A robot's plastic cap slides forward 8 mm onto its sheet-metal roof, and two of these pieces then lock it at the back. Each hangs from a boss in the cap with an M4 thread, whose face is 2 mm above the roof. From the boss's axis at the roof's top face, a slot 22 mm wide runs from 11 to 24.5 mm behind. An opening 10 mm wide runs into it from 5 mm ahead of the axis, with room for a screw's head below the boss. Below it, an M4 nut in the frame faces rearward, 14 mm behind and 41 mm down, and its screw is driven from behind through a narrow vent. If someone lifts the robot's cap by hand, each piece takes about 60 N upward. Cap and frame won't line up perfectly, so allow 0.5 mm at the nut.

The path from boss to nut goes back, then down through the roof, so the piece is an L of 2 mm galvanised sheet, 20 mm wide, with one bend. It needs no tooling of its own.

The short leg fills the 2 mm between boss and roof and has a 4.5 mm hole for the cap's screw. The long leg drops through the slot with 1 mm to spare on each side. Its front face is 14 mm behind the boss, so sliding the cap forward brings it up against the nut. There is room behind it in the slot for the 8 mm slide.

The lower hole is 5.5 mm for an M4 screw, which gives 0.75 mm of play all round, while the screw's head still covers it.

A 60 N pull acts about 15 mm from the long leg. That is 0.9 N m at the bend, or 68 MPa in a 20 × 2 mm section, which the sheet takes without yielding.

CAD program (FreeCAD, mm):

```python
"""Cap bracket."""

import FreeCAD as App
import Part
from FreeCAD import Vector

clear = {3: 3.4, 4: 4.5, 5: 5.5, 6: 6.6}  # ISO 273 medium
light = 2
vent_z = 907
lock_boss_y = 204
lock_w = 20
nut_h = 2
roof_z = 946
roof_top = roof_z + light
brace_y = 214
lock_y = brace_y + light + nut_h


def fillet_bend(shape, y, z, r):
    """Rounds the edge along x that passes through y and z."""
    edges = [e for e in shape.Edges if e.CenterOfMass.distanceToPoint(Vector(0, y, z)) < 0.01]
    return shape.makeFillet(r, edges)


def make_cap_bracket():
    """Hangs from the cap through the roof; its screw is reached through the rear vent. Origin: level with the roof's top face, 204 ahead of the boss's axis; +y points to the rear."""
    y = lock_y + light
    x = -lock_w / 2
    front_end = lock_boss_y - 10
    bottom = vent_z - 8 - roof_top
    section = Part.makePolygon([
        Vector(x, y, bottom),
        Vector(x, y, light),
        Vector(x, front_end, light),
        Vector(x, front_end, 0),
        Vector(x, y - light, 0),
        Vector(x, y - light, bottom),
        Vector(x, y, bottom),
    ])
    bracket = Part.Face(section).extrude(Vector(lock_w, 0, 0))
    bracket = fillet_bend(bracket, y - light, 0, light)
    bracket = fillet_bend(bracket, y, light, 2 * light)

    boss_hole = Part.makeCylinder(clear[4] / 2, 10, Vector(0, lock_boss_y, -5))
    vent_hole = Part.makeCylinder(clear[5] / 2, 10, Vector(0, y - 5, vent_z - roof_top), Vector(0, 1, 0))
    return bracket.cut(boss_hole).cut(vent_hole)


result = make_cap_bracket()
Part.show(result)
```
